The rear axle of our patrol robot swings on a cross pivot, and this part is the pivot's moving barrel. All positions are from the robot's middle, along the pivot.

A fixed pin, 16 mm thick and 311.6 mm long, is clamped between two frame lugs, so they stand 155.8 mm to each side. The barrel turns on it through two plastic bushes, one pressed in at each end: 20 mm outside and 20 mm long, with a flange 26 mm across and 1.8 thick outside the barrel. Leave 0.2 mm between each flange and its lug.

Two steel arms of 40 mm square tube cross the barrel at 127 mm each side and become one piece with it. Each loads it with up to 1,100 N across the axis. The bushes must stay in line after the arms are joined. Wet and gritty surroundings. Quantity: 60 a year.

Lug, play and flange settle the length: 2 x (155.8 - 0.2 - 1.8) = 307.6 mm.

I start from thick-walled S235 tube, 28 mm outside and 18 inside, which welds well to the arms and passes through their 40 mm section with room for a weld all round. The ends are faced. The 18 mm bore clears the pin by 1 mm all round, so only the bushes touch it.

Each end has a 20 mm seat, 21 mm deep, 1 mm more than the bush, so that the flange seats before the bush bottoms. A 0.5 mm chamfer leads the bush in. Welding the arms pulls the tube, so both seats are reamed afterwards; the wall at the seat is still 4 mm.

The arms stand close to the bushes. From the arm's middle to the bush's middle is 16.8 mm, so 1,100 N bends the tube with 18,500 N mm, about 12 MPa at the seat. Coating follows the welding.

The model, in build123d:

```python
"""Swing tube."""

from functools import cache
from build123d import *

LEAD = 0.5  # lead-in chamfer
TUBE = 40
RAIL_X = 130
FRAME_HALF = RAIL_X + TUBE / 2
PLATE_T = 6
PIVOT_OD = 28
PIVOT_BORE = 18
BUSH_OD = 20
BUSH_L = 20
FORK_PLAY = 0.4  # the frame lugs are welded so much further apart than the pin is long, then clamped on it


def turned(profile):
    """A round piece about z from its half section of (radius, z) corners."""
    with BuildPart() as piece:
        with BuildSketch(Plane.XZ):
            Polygon(*profile, align=None)
        revolve(axis=Axis.Z)
    return piece.part


SWING_FORK = FRAME_HALF + PLATE_T  # the lugs' inner faces as welded, before they are clamped on the pin
SWING_SPAN = 2 * SWING_FORK - FORK_PLAY


@cache
def make_pivot_tube(span):
    """Runs along z from one end at z = 0; the robot's middle is at half its length. Its two bush seats are reamed after welding."""
    r, seat, b, long = PIVOT_OD / 2, BUSH_OD / 2, PIVOT_BORE / 2, span - 4
    end = [(b, BUSH_L + 2), (seat - 0.15, BUSH_L + 1.5), (seat - 0.15, BUSH_L + 1), (seat, BUSH_L + 1), (seat, LEAD), (seat + LEAD, 0), (r - LEAD, 0), (r, LEAD)]
    return turned([*end, *((x, long - z) for x, z in end[::-1])])


result = make_pivot_tube(SWING_SPAN)
```
